- Holds a small overflow tank up against the underside of a mobile robot. Cleaning staff take the tank down to empty it, without tools.
- Datum: the floor plate's underside, x = 0 on the robot's centre line, y = 0 on the line of two M5 studs that hang from the plate at x = ±88.
- Tank: 144 mm wide between y = -31 and 77, up to 216 mm wide between y = -92 and -31, 66 mm high, about 1.8 kg full. A foam pad above it is 8 mm thick when squeezed. A pipe from above locates the tank lengthways.
- Casters turn about (±147, 18). From 36 mm below the plate downward they sweep a radius of 68 mm.
- Nothing may hang lower than 85 mm.
- Load: 18 N, three times that over sills.
- Splashed from the floor. 1,000 a year.

The simplest thing that comes down with two hand nuts is a strap: a U under the tank with a foot at each end. It is 1.2 mm DC01, laser cut, bent four times and powder coated against splashes.

Inside it is 146 mm wide, 1 mm more than the tank on each side, and 74 mm deep. That is the tank plus the squeezed pad, so tightening the nuts takes up the rattle. The outside is 74.2 mm from the middle, about 5 mm clear of the casters' sweep. The underside hangs 75 mm down.

The strap is 56 mm wide. Three times the load, 54 N spread over the 146 mm, bends it with 986 N·mm, or 73 MPa. The holes are 6.6 mm for M5 studs, so it slips on blind. Its edges are broken 0.3 mm for bare hands. That alone would leave the four corners of the feet square, and they could scratch a hand that feels for the nuts, so they are rounded to a 5 mm radius in the laser cut outline.

CAD program (OpenSCAD, mm):

```openscad
// Catch cradle. It comes down with the catch tank when its two knurled nuts are off.

$fn = 96;
eps = 0.01;

SKIN = 1.2;
EDGE_BREAK = 0.3;  // on the cut edges of sheet pieces that are too large to tumble
CLEAR_6 = 6.6;

FLOOR_Z = 112;
CATCH_SIDE = [[96, 95], [108, 107], [108, 140], [72, 156], [72, 264]];
CATCH_Z = 38;
CRADLE_X = CATCH_SIDE[len(CATCH_SIDE) - 1][0] + 1;
CRADLE_WIDTH = 56;
CRADLE_FOOT = 100;
CRADLE_FOOT_R = 5;  // hands feel for the nuts beside these corners
CRADLE_HOLES = [-88, 88];

brushed = true;

edge = brushed ? EDGE_BREAK : 0;
height = CATCH_Z - FLOOR_Z;
bend_r = SKIN;                        // inside the bend
foot_bend_x = CRADLE_X + SKIN + bend_r;
foot_bend_z = -SKIN - bend_r;
floor_bend_x = CRADLE_X - bend_r;
floor_bend_z = height + bend_r;

// Brushing breaks the outline on both faces; round holes are covered by their fasteners.
// Section across the sheet: thickness along x, width along y.
module strip() {
    hull() {
        translate([0, -CRADLE_WIDTH / 2 + edge])
            square([SKIN, CRADLE_WIDTH - 2 * edge]);
        translate([edge, -CRADLE_WIDTH / 2])
            square([SKIN - 2 * edge, CRADLE_WIDTH]);
    }
}

// A quarter turn about [x, z], starting at angle start from +x towards +z.
module bend(x, z, start) {
    translate([x, 0, z])
        rotate([90, 0, 0])
            rotate([0, 0, start])
                rotate_extrude(angle = 90)
                    translate([bend_r, 0])
                        strip();
}

module foot_corner() {
    translate([0, 0, -SKIN])
        cylinder(r = CRADLE_FOOT_R - edge, h = SKIN);
    translate([0, 0, -SKIN + edge])
        cylinder(r = CRADLE_FOOT_R, h = SKIN - 2 * edge);
}

module foot() {
    hull() {
        translate([foot_bend_x - eps, 0, 0])
            rotate([0, 90, 0])
                linear_extrude(eps)
                    strip();
        for (side = [-1, 1])
            translate([CRADLE_FOOT - CRADLE_FOOT_R, side * (CRADLE_WIDTH / 2 - CRADLE_FOOT_R), 0])
                foot_corner();
    }
}

module wall() {
    translate([CRADLE_X, 0, floor_bend_z - eps])
        linear_extrude(foot_bend_z - floor_bend_z + 2 * eps)
            strip();
}

module cradle_floor() {
    translate([-floor_bend_x - eps, 0, height])
        rotate([0, 90, 0])
            linear_extrude(2 * (floor_bend_x + eps))
                strip();
}

difference() {
    union() {
        cradle_floor();
        for (side = [0, 1])
            mirror([side, 0, 0]) {
                bend(floor_bend_x, floor_bend_z, 270);
                wall();
                bend(foot_bend_x, foot_bend_z, 90);
                foot();
            }
    }
    for (x = CRADLE_HOLES)
        translate([x, 0, -SKIN - 1])
            cylinder(d = CLEAR_6, h = SKIN + 2);
}
```
